The lower half of a drone's round hull keeps spray off the electronics and closes round six arms. It carries no flight loads.

- Datum: hull centre, at the height of the arms' axes. Angles count anticlockwise from the tail, seen from above. The arms lie at 30° and every 60° on.
- Floor plate: its top is 57 mm below the datum, radius 157 mm. It has 3.4 mm holes at radius 150, at 30, 90, 160, 210, 270 and 330°. The arm clamps on it reach out to 139 mm and bolt heads between them to 150.3 mm; the shell is lowered over them.
- Upper half: meets this one at datum height, flush, 173 mm in radius. Its rebate starts 1.25 mm under the skin, is 2.2 mm high, and is broken by a key 8 mm wide at the tail.
- Each arm has a collar, reaching inward from 238 to 218 mm and tapering on the way from 48.8 to 48.1 mm in diameter. An upright M5 bolt holds it from below, at 228 mm.
- It must not fit turned round.
- Sun, pesticide, daily rinsing.
- 800 sets a year.

Strong sun points to ASA, which keeps its colour and toughness outdoors. At 800 a year a mould pays for a shape with six sockets, which would be slow to make any other way.

The wall is 2.5 mm. The body widens upward from its rounded foot to a radius of 173 mm at the seam, so the moulding leaves its core and cavity straight. Each socket tapers to 54 mm at its end and blends into the body with an 18 mm radius. A flat pad outside takes the bolt's head, and a land inside bears on the collar, so tightening doesn't bend the wall.

The floor is open to a radius of 151 mm, which lets the shell pass over the frame. Six bosses on the edge of the opening have 2.3 mm pilot holes for 2.9 mm tapping screws.

At the seam a 2 mm lip enters the upper half's rebate with 0.2 mm of play. An 8.4 mm gap in it takes the key, and with the one odd screw it allows a single position.

CAD program (build123d, mm):

```python
"""Lower shell."""

import functools
import math
from build123d import *

UP = (Align.CENTER, Align.CENTER, Align.MIN)
CLEAR = {3: 3.4, 4: 4.5, 5: 5.5}  # clearance holes, ISO 273
PILOT_D, BOSS_D, BOSS_H = 2.3, 6, 9  # boss for a 2.9 tapping screw
DRAFT = 1
ARM_ANGLES = (150, 90, 30, -30, -90, -150)  # anticlockwise from the tail, which is toward +x
BODY_ROWS = [(164, -57), (168.5, -40), (171.7, -20), (172.8, -8), (173, 0), (172.4, 8), (170.5, 17), (165, 30), (156, 43), (145, 54), (134, 63)]
BELLY_Z, BELLY_EDGE, BELLY_OPEN_R = BODY_ROWS[0][1], 7, 151
SHELL_WALL = 2.5
LAP_H, LAP_PLAY = 2, 0.2  # the hull's two halves meet in a flush, stepped seam
SOCKET_FROM, SOCKET_END, SOCKET_ROOT_R, SOCKET_R, SOCKET_BLEND = 120, 238, 33, 27, 18
SOCKET_BOLT_X, SOCKET_PAD_D, SOCKET_PAD_Z = 228, 16, 28
SOCKET_LAND_D, SOCKET_LAND_Z = 9, 24.3  # inside each pad, bearing on the collar
SHELL_SCREW_R = 150
ODD_SCREW, SEAM_KEY_W = 10, 8  # the shell must fit one way only: one screw is off by this angle, and the seam has a key
SEAT_Z = 61
SEAT_UNDER_R = 3


def polar(radius, angle):
    return radius * math.cos(math.radians(angle)), radius * math.sin(math.radians(angle))


def inset(rows, depth):
    """The rows of a rising outline, moved inward square to it."""
    moved = []
    for k, (r, z) in enumerate(rows):
        (r0, z0), (r1, z1) = rows[max(k - 1, 0)], rows[min(k + 1, len(rows) - 1)]
        run = math.hypot(r1 - r0, z1 - z0)
        moved.append((r - depth * (z1 - z0) / run, z + depth * (r1 - r0) / run))
    return moved


def slope(height, angle=DRAFT):
    return height * math.tan(math.radians(angle))


SHELL_SCREWS = [polar(SHELL_SCREW_R, angle) for angle in (ARM_ANGLES[0] + ODD_SCREW, *ARM_ANGLES[1:])]


def barrel_section(rows, depth, top, edges):
    """Half section of a barrel, depth under its skin; edges are the radii at its foot and its top."""
    outline = inset(rows, depth)
    foot = rows[0][1] + depth
    with BuildSketch(Plane.XZ) as section:
        with BuildLine():
            Spline(*outline)
            Polyline(outline[-1], (outline[-1][0], top + 5), (0, top + 5), (0, foot - 5), (outline[0][0], foot - 5), outline[0])
        make_face()
        with Locations((0, foot)):
            Rectangle(2 * rows[0][0], top - foot, align=(Align.MIN, Align.MIN), mode=Mode.INTERSECT)
        levels = section.vertices().group_by(Axis.Y)
        for level, radius in zip((levels[0], levels[-1]), edges):
            if radius:
                fillet(section.vertices().sort_by_distance(level.sort_by(Axis.X)[-1])[0], radius - depth)
    return section.sketch


@functools.cache
def body_form(depth=0, past=0):
    """The body and its six sockets as one solid, depth under the skin; the sockets run past their ends."""
    top = SEAT_Z - depth if depth else BODY_ROWS[-1][1]
    section = barrel_section(BODY_ROWS, depth, top, (BELLY_EDGE, SEAT_UNDER_R + depth if depth else 0))
    end_r = SOCKET_R - past * (SOCKET_ROOT_R - SOCKET_R) / (SOCKET_END - SOCKET_FROM)
    with BuildPart() as form:
        revolve(section, Axis.Z)
        for angle in ARM_ANGLES:
            with BuildSketch(Plane.XY.rotated((0, 0, angle))):
                Polygon((SOCKET_FROM, 0), (SOCKET_END + past, 0), (SOCKET_END + past, end_r - depth), (SOCKET_FROM, SOCKET_ROOT_R - depth), align=None)
            revolve(axis=Axis((0, 0, 0), (*polar(1, angle), 0)))
        fillet(form.edges().filter_by(GeomType.BSPLINE).filter_by(lambda edge: abs(edge.position_at(0.5).Y) > 1), SOCKET_BLEND + depth)
    return form.part


def below(shape, z):
    with BuildPart() as lower:
        add(shape)
        split(bisect_by=Plane.XY.offset(z), keep=Keep.BOTTOM)
    return lower.part


def socket_pads(way):
    """Flat seats for the six socket bolts, above (1) or below (-1)."""
    with BuildPart() as pads:
        with BuildSketch(Plane.XY.offset(way * (SOCKET_PAD_Z - 3))):
            with Locations(*[polar(SOCKET_BOLT_X, angle) for angle in ARM_ANGLES]):
                Circle(SOCKET_PAD_D / 2 + slope(3, 10))
        extrude(amount=3, dir=(0, 0, way), taper=10)
    return pads.part


def socket_lands(way):
    """Under each pad, a land on the collar."""
    with BuildPart() as lands:
        with Locations(*[Pos(*polar(SOCKET_BOLT_X, angle), way * SOCKET_LAND_Z) * Rot(0 if way > 0 else 180, 0, 0) for angle in ARM_ANGLES]):
            Cone(SOCKET_LAND_D / 2, SOCKET_LAND_D / 2 + slope(2, 10), 2, align=UP)
    return lands.part


def seam_step(depth, past, height, key_w):
    """All that lies depth under the skin, up to a height; a key at the tail breaks the step above the seam."""
    form = below(body_form(depth, past), height)
    with BuildPart() as step:
        add(form)
        with Locations((BODY_ROWS[4][0], 0, 0)):
            Box(4 * SHELL_WALL, key_w, height, align=UP, mode=Mode.SUBTRACT)
    return step.part


def screw_boss():
    with BuildPart() as boss:
        Cone(BOSS_D / 2 + slope(BOSS_H), BOSS_D / 2, BOSS_H, align=UP)
    return boss.part


def pilot_hole(depth=BOSS_H):
    """For a tapping screw that enters at z = 0."""
    with BuildPart() as pin:
        Cone(PILOT_D / 2, PILOT_D / 2 - slope(depth, 0.7), depth, align=UP)
    return pin.part


@functools.cache
def make_lower_shell():
    skin, lap, pads = below(body_form(), 0), seam_step(SHELL_WALL / 2 + LAP_PLAY, 0, LAP_H, SEAM_KEY_W + 2 * LAP_PLAY), socket_pads(-1)
    room, lands, boss, pilot = body_form(SHELL_WALL, 5), socket_lands(-1), screw_boss(), pilot_hole()
    with BuildPart() as shell:
        add([skin, lap, pads])
        add(room, mode=Mode.SUBTRACT)
        add(lands)
        with Locations((0, 0, BELLY_Z)):
            Cone(BELLY_OPEN_R, BELLY_OPEN_R + slope(5, 3), 5, align=UP, mode=Mode.SUBTRACT)
        with Locations(*[(x, y, BELLY_Z) for x, y in SHELL_SCREWS]):
            add(boss)
            add(pilot, mode=Mode.SUBTRACT)
        with Locations(*[polar(SOCKET_BOLT_X, angle) for angle in ARM_ANGLES]):
            Cylinder(CLEAR[5] / 2, 3 * SOCKET_R, mode=Mode.SUBTRACT)
    return shell.part


result = make_lower_shell()
```
